The customer screws a valve onto our compressor's air outlet, often with a long wrench. The outlet is a round steel socket, 40 mm in diameter, that passes through a 2 mm sheet wall. This piece ties the socket to the wall and keeps it from turning.

Everything counts from the socket's axis and the wall's inner face. The wall has four 6.6 mm holes on a 60 mm square, and M6 × 12 screws come through them from outside. Behind the wall there is hardly room to hold a nut. The deck is 43 mm above the axis; below and to the sides there is more room. The socket is mild steel and must never come loose from your piece.

Allow 100 N m from the wrench, and 2 kg of valve and hose hanging on the socket. Indoors, damp at times. 1,500 a year.

The screws need threads in the piece itself, so I use a thick plate rather than a folded sheet. It is mild steel S235, 6 mm thick, which welds well to the socket. The outline and bore are laser cut, the four M6 holes drilled and tapped, and zinc follows the welding.

The screws reach 10 mm past the wall, so they engage the full 6 mm, one thread diameter.

At 100 N m, each screw takes 100,000 / (4 × 42.4 mm) = 590 N across its axis. On a 17.9 mm² core that is 33 MPa, even without friction between plate and wall.

The plate is 78 mm square. It stays 4 mm below the deck and leaves 6 mm of metal outside each thread. The bore of 40.2 mm lets the socket slide in. With 0.2 mm of play in a 6 mm plate the socket can lean by about 1.7°, so a fixture must hold it square for welding.

The model, in OpenSCAD:

```openscad
// Outlet flange.

$fn = 96;

OUTLET_D = 40;
OUTLET_SQUARE = 60;
OUTLET_FLANGE = 78;
OUTLET_FLANGE_T = 6;
CORNER_R = 6;
SCREW_HOLE_D = 6;

module pattern(width, height) {
    for (u = [-1, 1], v = [-1, 1])
        translate([u * width / 2, v * height / 2])
            children();
}

translate([0, 0, -OUTLET_FLANGE_T])
    linear_extrude(OUTLET_FLANGE_T)
        difference() {
            offset(r = CORNER_R)
                square(OUTLET_FLANGE - 2 * CORNER_R, center = true);
            circle(d = OUTLET_D + 0.2);
            pattern(OUTLET_SQUARE, OUTLET_SQUARE)
                circle(d = SCREW_HOLE_D);
        }
```
